In an electron column this body joins a lens below to a valve above, holds the beam's vacuum and admits two adjusting rods. Heights run from its underside, angles from one mark.

- Below: centring boss Ø85.96 × 1.5; six M6 on Ø136, first at 15°; Ø4 pin at radius 68, 45°. Lens wiring, in air, fills about Ø82 × 14.
- A stainless beam tube, Ø8, ends at 26 and is joined leak-tight.
- Above, at 70: centring bore Ø34 × 2.5 deep; O-ring between Ø59 and Ø68; three M6 screws reaching 10 in, on Ø100, first at 5°; Ø4 pin at radius 50, 65°.
- Rods Ø9.95 at −62°, height 41, and 225°, height 49. Housings seat at radius 54: face Ø40, spigot Ø13.05 × 4, four M4 on Ø26, at 45°.
- Non-magnetic, 5 × 10⁻⁶ mbar. 60 a year.

Air and vacuum share this body, so I put a solid web between them. Below it a Ø86 room, 16 deep, takes the wiring and centres on the lens. The web is 10 thick, with a Ø8.1 hole in which the beam tube is brazed. Above, a Ø28 bore leaves space for both rods.

316L is non-magnetic and suits brazing and vacuum. The block is turned from bar: a Ø150 × 10 flange for the lower screws, a Ø116 neck and a Ø33.95 spigot, 2 high. The neck leaves about 5 beside the M6 heads.

The ports follow on a five-axis mill. Each has a Ø41 flat at radius 54 and a Ø13.1 counterbore, 6.8 deep. The housing's spigot fills 4 of that and leaves 2.8 for a 2 mm O-ring. Between rod and bore the ring is squeezed to 1.58, or 21%.

The part in FreeCAD (millimetres):

```python
"""Aperture block."""

from math import cos, radians, sin
import FreeCAD as App
import Part
from FreeCAD import Vector

TOP = App.Placement()


def polar(r, angle):
    return r * cos(radians(angle)), r * sin(radians(angle))


def circle(d, n, start=90):
    """n places on a pitch circle."""
    return [polar(d / 2, start + 360 * k / n) for k in range(n)]


def aim(azimuth, out=0, z=0):
    """A face that looks away from the beam: its z points outward, its x lies level."""
    turn = App.Rotation(Vector(0, 0, 1), azimuth + 90) * App.Rotation(Vector(1, 0, 0), 90)
    return App.Placement(Vector(*polar(out, azimuth), z), turn)


column_d = 152
neck_d = 116
neck_z = 192
valve_z = 262
liner_d = 8
pole_register = 86
board_room = 16
liner_seat = 10
neck_screws = circle(136, 6, 15)
valve_screws = circle(100, 3, 5)
neck_pin, valve_pin = [polar(68, 45)], [polar(50, 65)]
pin_tight, pin_slip, pin_sunk = 3.98, 4.02, 12
head_seat = 54
aperture_face, blanker_face = aim(-62, head_seat, 233), aim(225, head_seat, 241)
head_spigot = 4
head_bolts = circle(26, 4, 45)
stem_gland = (13.1, 2.8)
clear = {2: 2.4, 3: 3.4, 4: 4.5, 5: 5.5, 6: 6.6, 8: 9, 10: 11}
CENTRE = [(0, 0)]


def boss(d, z0, z1, at=CENTRE, on=TOP):
    """Cylinders from z0 to z1 along the plane's z, one at each place."""
    return [
        Part.makeCylinder(d / 2, z1 - z0, Vector(x, y, z0)).transformed(on.toMatrix())
        for x, y in at
    ]


def stepped(z, *steps, on=TOP):
    """A shaft from height z, in steps of (diameter, up to height)."""
    shaft = []
    for d, to in steps:
        shaft += boss(d, z, to, on=on)
        z = to
    return shaft[0].multiFuse(shaft[1:]).removeSplitter()


def lowered(plane, z):
    """A plane of the column, seen from a piece that stands at height z."""
    return App.Placement(plane.Base - Vector(0, 0, z), plane.Rotation)


def make_aperture_block():
    h = valve_z - neck_z
    body = stepped(0, (column_d - 2, 10), (neck_d, h), (33.95, h + 2))
    body = body.cut(stepped(0, (pole_register, board_room), (liner_d + 0.1, board_room + liner_seat), (28, h + 2)))

    holes = boss(clear[6], 0, 10, neck_screws)
    holes += boss(6, h - 14, h, valve_screws)
    holes += boss(pin_slip, 0, 10, neck_pin)
    holes += boss(pin_tight, h - pin_sunk, h, valve_pin)
    for face in (lowered(aperture_face, neck_z), lowered(blanker_face, neck_z)):
        holes += boss(41, 0, 10, on=face)
        holes.append(stepped(-head_seat, (10.5, -head_spigot - stem_gland[1]), (stem_gland[0], 0), on=face))
        holes += boss(4, -12, 0, head_bolts, face)
    for hole in holes:
        body = body.cut(hole)
    return body.removeSplitter()


result = make_aperture_block()
Part.show(result)
```
